- Rear half of a toy robot's left hand, which a child can turn endlessly at the wrist. Heights count from the underside of the forearm's bulkhead, on the wrist's axis.
- Bulkhead: 1.6 mm thick, with a 7.15 mm bore. The forearm is split and closes round the wrist.
- A rubber ring, 7 × 1.5 mm, lies under the bulkhead and must be squeezed to about 1.2 mm to give friction.
- A loose cuff surrounds the wrist below, with an 11.1 mm hole. From 2.4 mm down it opens into a recess for the hand, 24.4 mm across at the top and 27 mm at the cuff's end, 14.2 mm down.
- Front half: meets this one on the plane through the axis. Its boss, 4.4 mm across, ends 1 mm short of that plane, 3 mm outward and 22.2 mm down.
- Screw: a 2.2 × 9.5 mm tapping screw with a 4.2 mm head, driven into that boss from the rear.
- Fingers: one piece, whose 2 mm thick lug lies between the halves at that boss. Their flat root is 29.4 mm down.
- Load: the child carries the whole toy by this hand, 6.4 N.
- 100,000 a year.

Carrying the toy by its hand pulls the wrist out of the forearm, so the stem ends in a flange above the bulkhead. The flange is 8.4 mm across and 1.4 mm thick. With the front half it bears on 15 mm², which makes 0.4 MPa at 6.4 N.

Under the bulkhead the stem steps out to 10.8 mm. That step squeezes the rubber ring to about 1.2 mm and turns freely in the cuff. The 7 mm neck is cored to 4 mm, which leaves 1.5 mm of wall and avoids a sink mark there. Carried straight down, that core would leave the step below it 3.4 mm thick, over twice the shell's wall, and the step would sink under the rubber ring. So the core is 7.8 mm wide from the hand's room up to 1.5 mm below the step's face, which leaves 1.5 mm there too.

The hand is an ABS shell with a 1.5 mm wall. A tube in it reaches to 1 mm from the parting, and its screw pinches the fingers' lug against the front boss. A notch, 7.2 mm wide, lets the lug in through the end wall. One screw thus holds both halves and the fingers.

The back of the hand has a plate raised by 0.6 mm. Everything draws in one direction, so the mould has no slides.

The model, in build123d:

```python
"""Left hand rear. The origin is the elbow's centre, so the bulkhead's underside lies at z = -24.8; x points outward and y to the rear."""

import math
from bisect import bisect
from functools import cache
from itertools import accumulate
from typing import NamedTuple
from build123d import *

WALL = 1.8
COVER_WALL = 1.5
RIB = 1.4
DRAFT = 1
PIN_DRAFT = 0.7
PILOT, CLEAR, BOSS, WELL, TUBE, SEAT, SPIGOT = 1.7, 2.4, 4.4, 4.8, 7, 1.6, 1  # for tapping screws of 2.2
PEG = 3
PLAY = 0.2


class Skin(NamedTuple):
    """An outer body as rows (z, x0, x1, y0, y1, fullness in front, fullness behind); fullness 2 is an ellipse, 5 nearly square."""

    split: str  # the axis along which its halves part
    mid: float  # where they part
    rows: tuple
    crown: float | None = None  # where across the parting a half is highest; the middle if None
    draft: float = 1.5
    wall: float = WALL


class Screw(NamedTuple):
    """A screw between two halves: its place across the split axis, the face on which they meet, and the thickness of a plate pinched there."""

    at: tuple
    face: float
    plate: float = 0


class Half(NamedTuple):
    """The features of a half shell."""

    skin: Skin
    side: int
    raised: tuple = ()  # on the skin
    hollow: tuple = ()  # further room
    ribs: tuple = ()  # in the room, from the wall toward the parting
    outside: tuple = ()  # windows, wells and recesses, open to the outside
    inside: tuple = ()  # notches and pilot holes, open to the parting
    fitted: tuple = ()  # lugs that stand beyond a cut edge


O_RING = 1.5
SQUEEZED = 0.75
BULKHEAD_Z = -24.8
WRIST = 7
WRIST_STEM = 10.8
THUMB_PEG, THUMB_Y, THUMB_ANGLE = (-6.5, -44), -8, 27
HAND_PLATE = ((8.6, -40.5), (7.4, -51), (20, -51), (20, -40.5))  # raised on the back of the hand (x, z)
HAND = Skin("y", 0, (
    (-54, -1.5, 9.3, -11, 11, 4, 4), (-52, -4, 11.5, -12.9, 12.9, 3.8, 3.8), (-47, -9.5, 12.5, -13.3, 13.3, 3.4, 3.4), (-42, -11.5, 11.9, -12.3, 12.3, 2.8, 2.8),
    (-36, -11, 11, -11, 11, 2.1, 2.1), (-30, -10.3, 10.3, -10.3, 10.3, 2, 2), (-27.5, -8, 8, -8, 8, 2, 2)), wall=COVER_WALL)


@cache
def faired(rows):
    """Many rows on curves that pass through the given ones and never overshoot them."""
    steps = [math.hypot(b[0] - a[0], max(abs(v - u) for u, v in zip(a[1:5], b[1:5]))) for a, b in zip(rows, rows[1:])]
    rates = [[(v - u) / h for u, v in zip(a, b)] for a, b, h in zip(rows, rows[1:], steps)]
    slopes = [rates[0], *([2 * p * q / (p + q) if p * q > 0 else 0 for p, q in zip(a, b)] for a, b in zip(rates, rates[1:])), rates[-1]]
    fine = []
    for k, h in enumerate(steps):
        count = math.ceil(h / 0.2)
        for t in (i / count for i in range(count)):
            fine.append([(1 + 2 * t) * (1 - t) ** 2 * a + t * (1 - t) ** 2 * h * p + t * t * (3 - 2 * t) * b + t * t * (t - 1) * h * q
                         for a, b, p, q in zip(rows[k], rows[k + 1], slopes[k], slopes[k + 1])])
    return [*fine, list(rows[-1])]


def between(rows, keys, key):
    """The row at which the rising keys reach key."""
    k = min(max(bisect(keys, key) - 1, 0), len(rows) - 2)
    t = (key - keys[k]) / (keys[k + 1] - keys[k])
    return [a + (b - a) * t for a, b in zip(rows[k], rows[k + 1])]


def row_at(skin, z, inset=0.0):
    """The skin's row at z, moved in by inset square to its surface (out, if negative)."""
    fine = faired(skin.rows)
    heights = [r[0] for r in fine]
    row = between(fine, heights, z)
    if inset:
        turns = [math.pi * k / 48 for k in range(49)]
        near = [(between(fine, heights, min(max(z + inset * math.cos(t), heights[0]), heights[-1])), inset * math.sin(t)) for t in turns]
        for i, way in ((1, 1), (2, -1), (3, 1), (4, -1)):
            row[i] = (max if way * inset > 0 else min)(r[i] + way * step for r, step in near)
    return row


@cache
def stations(skin, inset):
    """Rows at even steps along the surface: a loft through uneven ones bulges."""
    low, high = skin.rows[0][0] + inset, skin.rows[-1][0] - inset
    fine = [row_at(skin, low + (high - low) * (1 - math.cos(math.pi * k / 120)) / 2, inset) for k in range(121)]
    run = [0, *accumulate(math.hypot(b[0] - a[0], max(abs(v - u) for u, v in zip(a[1:5], b[1:5]))) for a, b in zip(fine, fine[1:]))]
    count = min(max(round(run[-1] / 4), 12), 26)
    return [between(fine, run, run[-1] * k / count) for k in range(count + 1)]


def arch_of(skin, row, side):
    """One half of a row: its two feet on the parting, where it crowns, how far out, and the fullness toward each foot."""
    _, x0, x1, y0, y1, front, back = row
    if skin.split == "x":
        return y0, y1, (y0 + y1) / 2 if skin.crown is None else skin.crown, x1 if side > 0 else x0, front, back
    return x0, x1, (x0 + x1) / 2, y1 if side > 0 else y0, *[back if side > 0 else front] * 2


def arch(skin, row, side, base, lean, tilt):
    """That half as a spline standing on base; its feet lean in by lean, and its plane tilts by tilt, for draft."""
    a, b, crown, top, full_a, full_b = arch_of(skin, row, side)
    high = abs(top - base)
    lean = min(lean * high, 0.25 * (b - a))
    point = lambda u, h: Vector(*((base + side * h, u) if skin.split == "x" else (u, base + side * h)), row[0] + tilt * h)
    fine = []
    for k in range(241):
        t, (foot, power, way) = math.pi * k / 240, (a, full_a, -1) if k < 120 else (b, full_b, 1)
        rise = math.sin(t) ** (2 / power) if 0 < k < 240 else 0
        fine.append(point(crown + (foot - crown - way * lean * rise) * abs(math.cos(t)) ** (2 / power), high * rise))
    run = [0, *accumulate((q - p).length for p, q in zip(fine, fine[1:]))]
    points = [Vector(*between(fine, run, run[-1] * k / 14)) for k in range(15)]
    ways = [(point(lean, way * high) - point(0, 0)).normalized() * (run[-1] / 14) for way in (1, -1)]
    return Edge.make_spline(points, ways, parameters=list(range(15)), scale=False)


@cache
def body(skin, side=0, inset=0.0, past=0.0):
    """The solid of a skin, inset as given. Side 1 or -1: one drafted half, which reaches past the parting by past; 0: the whole."""
    rows, wires = stations(skin, inset), []
    slope = math.tan(math.radians(skin.draft))
    for k, row in enumerate(rows):
        if not side:
            wires.append(Wire([arch(skin, row, half, skin.mid, 0, 0) for half in (1, -1)]))
            continue
        before, after = rows[max(k - 1, 0)], rows[min(k + 1, len(rows) - 1)]
        steep = min(math.hypot(1, max(abs(q - p) for p, q in zip(arch_of(skin, before, side)[:2], arch_of(skin, after, side)[:2])) / (after[0] - before[0])), 3)
        edge = arch(skin, row, side, skin.mid - side * past, slope * steep, slope * 0.6 * (1 - 2 * (row[0] - rows[0][0]) / (rows[-1][0] - rows[0][0])))
        wires.append(Wire([edge, Edge.make_line(edge @ 1, edge @ 0)]))
    return Solid.make_loft(wires)


def surface(skin, side, at, inset=0.0):
    """Where along the split axis a half's surface lies over the point at = (across, z)."""
    a, b, crown, top, full_a, full_b = arch_of(skin, row_at(skin, at[1], inset), side)
    foot, power = (a, full_a) if at[0] < crown else (b, full_b)
    return skin.mid + (top - skin.mid) * max(1 - abs((at[0] - crown) / (foot - crown)) ** power, 0) ** (1 / power)


PLANES = {"x": Plane.YZ, "y": Plane.XZ, "z": Plane.XY}
REACH = 55


def spot(axis, at, h):
    u, v = at
    return Vector({"x": (h, u, v), "y": (u, h, v), "z": (u, v, h)}[axis])


def polar(at, radius, angle):
    return at[0] + radius * math.cos(math.radians(angle)), at[1] + radius * math.sin(math.radians(angle))


def outline(points):
    """A face through corners (u, v) or (u, v, radius)."""
    with BuildSketch() as sketch:
        with BuildLine():
            FilletPolyline([p[:2] for p in points], radius=[p[2] if len(p) > 2 else 0 for p in points], close=True)
        make_face()
    return sketch.face()


def rectangle(u0, u1, v0, v1, radius=0):
    (u0, u1), (v0, v1) = sorted((u0, u1)), sorted((v0, v1))
    return outline([(u0, v0, radius), (u1, v0, radius), (u1, v1, radius), (u0, v1, radius)])


def hull(*circles):
    """The face round circles (at, radius) that are listed anticlockwise."""
    edges, lines = [], []
    for (a, ra), (b, rb) in zip(circles, (*circles[1:], circles[0])):
        way = math.degrees(math.atan2(b[1] - a[1], b[0] - a[0]) - math.acos((ra - rb) / math.dist(a, b)))
        lines.append((polar(a, ra, way), polar(b, rb, way), way))
    for (at, radius), (_, start, arrive), (end, onward, leave) in zip(circles, (lines[-1], *lines), lines):
        edges += [Edge.make_three_point_arc(start, polar(at, radius, arrive + (leave - arrive) % 360 / 2), end), Edge.make_line(end, onward)]
    return Face(Wire(edges))


def slab(axis, face, a, b, draft=0):
    """A face drawn at a, carried to b, and narrowing on the way by the draft."""
    laid = Pos(spot(axis, (0, 0), a)) * (PLANES[axis] * face)
    way = spot(axis, (0, 0), b - a)
    if not draft:
        return Solid.extrude(laid, way)
    return Solid.extrude_taper(laid if laid.normal_at().dot(way) > 0 else -laid, way, draft)


def rod(axis, at, d, a, b, draft=0):
    """A round of diameter d at a that widens toward b by the draft."""
    plane = Plane(spot(axis, at, a), x_dir=spot(axis, (0.8, 0.6), 0), z_dir=spot(axis, (0, 0), b - a))
    if not draft:
        return Solid.make_cylinder(d / 2, abs(b - a), plane)
    return Solid.make_cone(d / 2, d / 2 + abs(b - a) * math.tan(math.radians(draft)), abs(b - a), plane)


def turned(axis, at, profile, start=0, angle=360):
    """A profile of (radius, place along the axis) turned about that axis."""
    corners = [spot(axis, polar(at, r, start), h) for r, h in profile]
    return Solid.revolve(Face(Wire.make_polygon(corners)), angle, Axis(spot(axis, at, 0), PLANES[axis].z_dir))


def notch(skin, side, face, reach, draft=DRAFT):
    """The cutter of an opening whose edge faces the parting; the face is drawn on the parting."""
    return slab(skin.split, face, skin.mid - side * 1.5, skin.mid + side * reach, draft)


def grown(face, by):
    return Face(face.outer_wire().offset_2d(by, Kind.INTERSECTION))


def standing(skin, side, face, tip):
    """A rib with the given face at its tip, which thickens toward the wall."""
    root = skin.mid + side * REACH
    return slab(skin.split, grown(face, abs(root - tip) * math.tan(math.radians(DRAFT))), root, tip, DRAFT)


def post(skin, side, at, d, tip):
    return rod(skin.split, at, d, tip, skin.mid + side * REACH, DRAFT)


def cored(axis, at, mouth, floor):
    """The drafted hole for a tapping screw."""
    return rod(axis, at, PILOT + 0.1, mouth - math.copysign(0.2, floor - mouth), floor, -PIN_DRAFT)


def pilot(skin, side, at, tip, into=0.0):
    """A screw's hole, cored down to the wall and by into beyond its inner face, or as far as a core pin can stand."""
    return cored(skin.split, at, tip, tip + side * min(abs(surface(skin, side, at, skin.wall) + side * into - tip), 14))


def screw_well(axis, screw, side):
    """The tube of a screw's well, the well in it, and the socket in its end that locates the other half's boss."""
    at, face, plate = screw
    wide = WELL / 2 + REACH * math.tan(math.radians(DRAFT))
    profile = [(0, -0.2), (CLEAR / 2, -0.2), (CLEAR / 2, SEAT), (WELL / 2, SEAT), (wide, SEAT + REACH), (0, SEAT + REACH)]
    return (rod(axis, at, TUBE, face - side * SPIGOT * (not plate), face + side * REACH, DRAFT), turned(axis, at, [(r, face + side * h) for r, h in profile], 37),
            [] if plate else [rod(axis, at, BOSS + PLAY, face, face - side * (SPIGOT + 0.3), 3)])


def screwed(half, screws, wells):
    """The half with the screws' wells, or with their bosses."""
    if not wells:
        for at, face, plate in screws:
            half = bossed(half, [at], face + half.side * plate)
        return half
    tubes, holes, sockets = zip(*(screw_well(half.skin.split, screw, half.side) for screw in screws))
    return half._replace(ribs=(*half.ribs, *tubes), outside=(*half.outside, *holes), inside=(*half.inside, *sum(sockets, [])))


def bossed(half, places, tip, into=0.0):
    """The half with bosses for the screws of something inside it."""
    return half._replace(ribs=(*half.ribs, *(post(half.skin, half.side, at, BOSS, tip) for at in places)),
                         inside=(*half.inside, *(pilot(half.skin, half.side, at, tip, into) for at in places)))


def shell(half):
    """A half shell: its skin and reliefs, less the room round its ribs, less its openings."""
    skin, side = half.skin, half.side
    room = body(skin, side, skin.wall, 1.0)
    beyond = slab(skin.split, rectangle(-400, 400, -400, 400), skin.mid, skin.mid - side * REACH)
    with BuildPart() as part:
        add(body(skin, side))
        if half.raised:
            add(half.raised)
        room = room.fuse(*half.hollow) if half.hollow else room
        add(room.cut(*half.ribs), mode=Mode.SUBTRACT)
        if spigots := [solid for rib in half.ribs for solid in (rib.intersect(beyond) or ())]:
            add(spigots)
        add((*half.outside, *half.inside), mode=Mode.SUBTRACT)
        if half.fitted:
            add(half.fitted)
    return part.part


HAND_SCREWS = (Screw((3, -47), 1, 2),)


def thumb_outline(more=0.0):
    return hull(((0, 0), 3.8 + more), ((0, -9.5), 3.2 + more))


def hand_half(side):
    top, seat, flange = BULKHEAD_Z + WALL + 0.1, BULKHEAD_Z - SQUEEZED * O_RING, WRIST / 2 + 0.7
    stem = turned("z", (0, 0), [(0, -29), (WRIST_STEM / 2, -29), (WRIST_STEM / 2, seat - 0.05), (WRIST / 2, seat + 0.03), (WRIST / 2, top - 0.2), (flange, top - 0.17), (flange, top + 1.2), (0, top + 1.9)],
                  0 if side > 0 else 180, 180)
    (x, _), thick = HAND_SCREWS[0].at, HAND_SCREWS[0].plate
    plate = body(HAND, side, -0.6) & notch(HAND, side, outline(HAND_PLATE), 15)
    wide, under = WRIST_STEM / 2 - COVER_WALL, seat - COVER_WALL  # the core widens below the step, which would sink under the ring if it were thick
    core = [(0, -31), (wide, -31), (wide, under), (2, under + 0.08), (2, top - 0.5), (0, top)]
    half = Half(HAND, side, raised=(stem, plate), hollow=(turned("z", (0, 0), core, 270 if side > 0 else 90),),
                inside=(slab("y", rectangle(x - 3.6, x + 3.6, -55, -51), -side, side * (thick / 2 + 0.25)),))
    if side < 0:
        laid = lambda face: Pos(*THUMB_PEG) * Rot(0, 0, -THUMB_ANGLE) * face
        half = half._replace(ribs=(standing(HAND, side, laid(thumb_outline(RIB)), THUMB_Y + WALL), post(HAND, side, THUMB_PEG, 5.4, THUMB_Y + 2.9)),
                             outside=(slab("y", laid(thumb_outline(0.3)), -15, THUMB_Y, DRAFT), rod("y", THUMB_PEG, PEG, THUMB_Y + 3.1, THUMB_Y - 1)))
    return screwed(half, HAND_SCREWS, side > 0)


@cache
def limb_half(features, side):
    return shell(features(side))


result = limb_half(hand_half, 1)
```
